Where leads rise from a hollow beam into a drone's sealed electronics bay, this part closes the opening round them against dust and wash water. The opening is a round-ended slot, 54 x 16 mm, in a flat floor; from its centre, with the long way as y, an 8 mm lead passes at x = 0.3, y = 18.6, two 5 mm cores lie side by side across the slot at x = 2, y = -5, and a bundle of thin leads, just under 8 mm across, passes at y = -19.6. The cores are drawn through with their 7 mm plugs already fitted, sealant is run round the leads afterwards, and 2,000 are used a year.

Plugs of 7 mm have to pass, yet the finished hole should fit 5 mm cores. That calls for something that stretches, so I choose EPDM, which also stands weather and water. A flat 3 mm sheet is enough, and a steel-rule die cuts outline and holes in one stroke.

The outline is the slot grown to 61 x 23 mm. It laps the floor by 3.5 mm all round, which gives a band to glue.

The pair of cores gets one slot of 11.2 x 6 mm, half a millimetre clear on every side. The heavy lead gets an 8.5 mm hole and the bundle an 8 mm one. The sealant then has only narrow gaps to fill. At least 7 mm of rubber stays between neighbouring openings, but only 3.9 mm between the end of the cores' slot and the sheet's edge. The slot measures 29.2 mm round its rim, and the second plug, pulled through beside the first core, needs 31 mm. The rim stretches by some 6%, which EPDM takes without tearing.

The part in build123d (millimetres):

```python
"""Duct seal. Shuts the bay off from a rail, round the thin leads, a drive's two cores and a main lead."""

from build123d import *

DUCT_L = 54
DUCT_W = 16
CORE_Z = 2.6


def discs(centres, d, plane=Plane.XY):
    with BuildSketch(plane) as sketch:
        with Locations(*centres):
            Circle(d / 2)
    return sketch.sketch


def slots(centres, length, width, angle=0, plane=Plane.XY):
    with BuildSketch(plane) as sketch:
        with Locations(*centres):
            SlotOverall(length, width, rotation=angle)
    return sketch.sketch


def rounds(d, start, end, centres=((0, 0),), plane=Plane.XY, mode=Mode.ADD):
    """Cylinders that stand on a plane."""
    extrude(discs(centres, d, plane.offset(start)), end - start, mode=mode)


def holes(d, start, end, centres=((0, 0),), plane=Plane.XY):
    rounds(d, start, end, centres, plane, Mode.SUBTRACT)


with BuildPart() as part:
    extrude(slots([(0, 0)], DUCT_L + 7, DUCT_W + 7, 90), 1.5, both=True)
    extrude(slots([(2, -5)], 2 * CORE_Z + 6, 6), 2, both=True, mode=Mode.SUBTRACT)
    for d, centre in ((8, (0, -19.6)), (8.5, (0.3, 18.6))):
        holes(d, -2, 2, [centre])

result = part.part
```
